An electronic pipette hangs on the middle finger by a hook that also carries the trigger, and both turn 60° to either side about the handle. In mm from the handle's axis and the grip's shoulder, it turns on a spigot 36.7 across up to height 1.5 and 35 above, where an O-ring of 1.2 cord sits on the step; the spigot has a bore of 33 and a 140° cut-out from height 4, and the head's neck, radius 20.5, starts at 10.7. It holds a switch board, 9.2 × 9.4 × 0.8, facing out at radius 25.3 and height 20.7, and the trigger's housing, with 2.2 screws at heights 13.7 and 27.7; two 0.7 leads run from the board into the grip, and their plug must pass the post through an opening of 3.2 × 9, friction should hold the angle with about 0.2 N m, the finger bears up to 47 N at radius 31 (45 N of thumb, 1.8 N of weight), and 20,000 are made a year.

Hook, bearing and trigger post turn together, so they are one moulding. Acetal slides well on the spigot.

The bore is 36.94 mm at the O-ring and squeezes its cord by 17.5 + 1.2 − 18.47 = 0.23 mm. This friction holds the chosen angle; its 0.2 N m is an estimate to be tested. A lug 20° wide runs in the 140° cut-out and leaves 120° of swing. The ring is 10.2 mm high in a space of 10.7 mm.

A groove under the neck takes the leads, and a slit in the lug grips them so that turning does not pull on the board. It is 0.6 mm wide, and the leads are pressed in from the top, one above the other, so that each is squeezed by 0.7 − 0.6 = 0.1 mm. A slit of 1.2 mm would not hold them: side by side the two leads need 1.4 mm, but they slip half over each other and lie loose. The groove weakens the hook's root: beside it, 22.8 mm from the axis, 8.9 mm of width is left, 4.2 mm high. With 47 N this sees 47 × 8.2 / (8.9 × 4.2² / 6) = 15 MPa.

The post has a pocket for the board, and a slide in the tool forms that face.

CAD program (OpenSCAD, mm):

```openscad
// Hook ring. The finger hook points along +y; the post on it carries the trigger's board and housing.
// Heights count from the end of the pipette's tip; the grip's shoulder is at 228.5.

$fn = 144;
eps = 0.01;

DRAFT = 0.6;
PLAY = 0.2;
CLEAR_D = 2.4;
DECK = 239.2;
GRIP_TOP = 228.5;
GRIP_BORE = 16.5;
SPIGOT_R = 17.5;
// a soft, greased ring holds the hook with 0.2 N m
FRICTION_Z = 230;
FRICTION_CORD = 1.2;
FRICTION_SQUEEZE = 0.23;
HOOK_TOP = DECK - 0.3;
LUG_ANGLE = 10;
LUG_Z = 232.8;
POST_BACK = 23.1;
POST_FACE = 25.3;
POST_HEIGHT = 19.6;
TRIGGER_Z = 249.2;
HOUSING_SCREWS = [[0, TRIGGER_Z - 7], [0, TRIGGER_Z + 7]];
TRIGGER_BOARD = [9.2, 9.4, 0.8];
PLUG_SLOT = [3.2, 9];
NECK_R = 20.5;

foot = GRIP_TOP + PLAY;
bore = SPIGOT_R + FRICTION_CORD - FRICTION_SQUEEZE;
step = FRICTION_Z + 1.5 * FRICTION_CORD;

// A symmetric outline from its right half.
function both_sides(half) =
    concat(half, [for (i = [len(half) - 1 : -1 : 0]) [-half[i][0], half[i][1]]]);

// Centre of the circle through three points.
function centre(a, b, c) =
    let (u = b - a, v = c - a, d = 2 * (u[0] * v[1] - u[1] * v[0]))
    a + [v[1] * (u * u) - u[1] * (v * v), u[0] * (v * v) - v[0] * (u * u)] / d;

// Clockwise arc from a through b to c, without its last point.
function arc(a, b, c, n = 32) =
    let (m = centre(a, b, c), r = norm(a - m),
         start = atan2(a[1] - m[1], a[0] - m[0]),
         end = atan2(c[1] - m[1], c[0] - m[0]),
         sweep = (start - end + 360) % 360)
    [for (i = [0 : n - 1]) m + r * [cos(start - sweep * i / n), sin(start - sweep * i / n)]];

// Chain of cubic Bezier curves, without its last point.
function curve(p, n = 16) =
    [for (k = [0 : 3 : len(p) - 4], i = [0 : n - 1])
        let (t = i / n, s = 1 - t)
        s * s * s * p[k] + 3 * s * s * t * p[k + 1] + 3 * s * t * t * p[k + 2] + t * t * t * p[k + 3]];

// Underside of the hook, from its tip to the ring
UNDERSIDE = [
    [40.3, 229], [39.5391, 231.3703], [37.9792, 233.2640],
    [36, 234.6], [34.5006, 235.6121], [32.7604, 236.3040],
    [31, 236.5], [28.6567, 236.7608], [26.2775, 236.1429],
    [24, 235.2], [21.4367, 234.1388], [19.0023, 232.6658],
    [17, 231.3]
];

module turned(profile) {
    rotate_extrude() polygon(profile);
}

module sector(inner, outer, low, high, middle, half_angle) {
    rotate([0, 0, middle - half_angle])
        rotate_extrude(angle = 2 * half_angle)
            translate([inner, low]) square([outer - inner, high - low]);
}

// Takes the trigger's leads under the neck; a slit in the lug, narrower than one lead, grips them one above the other
// and lets them down into the handle
module lead_way() {
    translate([-4, 21 - 1.8, HOOK_TOP - 2.8]) cube([8, 3.6, 2.8 + eps]);
    rotate([90, 0, 90])
        linear_extrude(0.6, center = true)
            polygon([[16, HOOK_TOP + eps], [16, LUG_Z - eps], [18.4, LUG_Z - eps],
                     [20.2, HOOK_TOP - 2.8], [20.2, HOOK_TOP + eps]]);
}

module plan() {
    hull() {
        offset(r = 5) offset(delta = -5) polygon(both_sides([[6.3, 42.5], [9.2, 16]]));
        polygon([[-9.2, 16], [9.2, 16], [0, 30]]);
    }
}

module hook() {
    intersection() {
        rotate([90, 0, 90])
            linear_extrude(20, center = true)
                polygon(concat(
                    [[17, 231.3], [17, HOOK_TOP]],
                    arc([32, HOOK_TOP], [38, 236.2], [42, 229.8]),
                    arc([42, 229.8], [41.5, 228.7], [40.3, 229]),
                    curve(UNDERSIDE)));
        translate([0, 0, GRIP_TOP - 1]) linear_extrude(13) plan();
    }
}

module post() {
    outline = both_sides([[5.8, POST_FACE + 0.3], [6.2, 21.2]]);
    channel = both_sides([[4.2, POST_BACK], [4.6, 19.3]]);
    inset = POST_HEIGHT * tan(DRAFT);

    translate([0, 0, HOOK_TOP]) difference() {
        hull() {
            translate([0, 0, -eps]) linear_extrude(eps) polygon(outline);
            translate([0, 0, POST_HEIGHT - eps]) linear_extrude(eps) offset(delta = -inset) polygon(outline);
        }
        // the channel behind the post widens with the draft
        hull() {
            translate([0, 0, -2 * eps]) linear_extrude(2 * eps) polygon(channel);
            translate([0, 0, POST_HEIGHT]) linear_extrude(eps) offset(r = inset) polygon(channel);
        }
        translate([-7, POST_FACE, -1]) cube([14, 2, 22]);
    }
}

// Board recess, plug slot and screw holes, cut from the post's face
module trigger_cuts() {
    board = [TRIGGER_BOARD[0] + PLAY, TRIGGER_BOARD[1] + PLAY];
    translate([-board[0] / 2, POST_FACE - TRIGGER_BOARD[2], TRIGGER_Z - board[1] / 2])
        cube([board[0], TRIGGER_BOARD[2] + eps, board[1]]);
    translate([-PLUG_SLOT[0] / 2, POST_FACE - 3, TRIGGER_Z - PLUG_SLOT[1] / 2])
        cube([PLUG_SLOT[0], 3 + eps, PLUG_SLOT[1]]);
    for (p = HOUSING_SCREWS)
        translate([p[0], POST_FACE, p[1]])
            rotate([90, 0, 0]) cylinder(d = CLEAR_D, h = 6, center = true);
}

difference() {
    union() {
        difference() {
            union() {
                hook();
                turned([[0, foot], [19.6, foot], [NECK_R - 0.1, HOOK_TOP], [0, HOOK_TOP]]);
            }
            turned([[0, foot - eps], [bore + 0.3, foot - eps], [bore + 0.3, foot], [bore + 0.03, foot + 0.6],
                    [bore - 0.01, step], [SPIGOT_R + 0.2, step], [SPIGOT_R + 0.08, HOOK_TOP],
                    [SPIGOT_R + 0.08, HOOK_TOP + eps], [0, HOOK_TOP + eps]]);
        }
        sector(GRIP_BORE + 0.1, 18, LUG_Z, HOOK_TOP, 90, LUG_ANGLE);
        post();
    }
    lead_way();
    trigger_cuts();
}
```
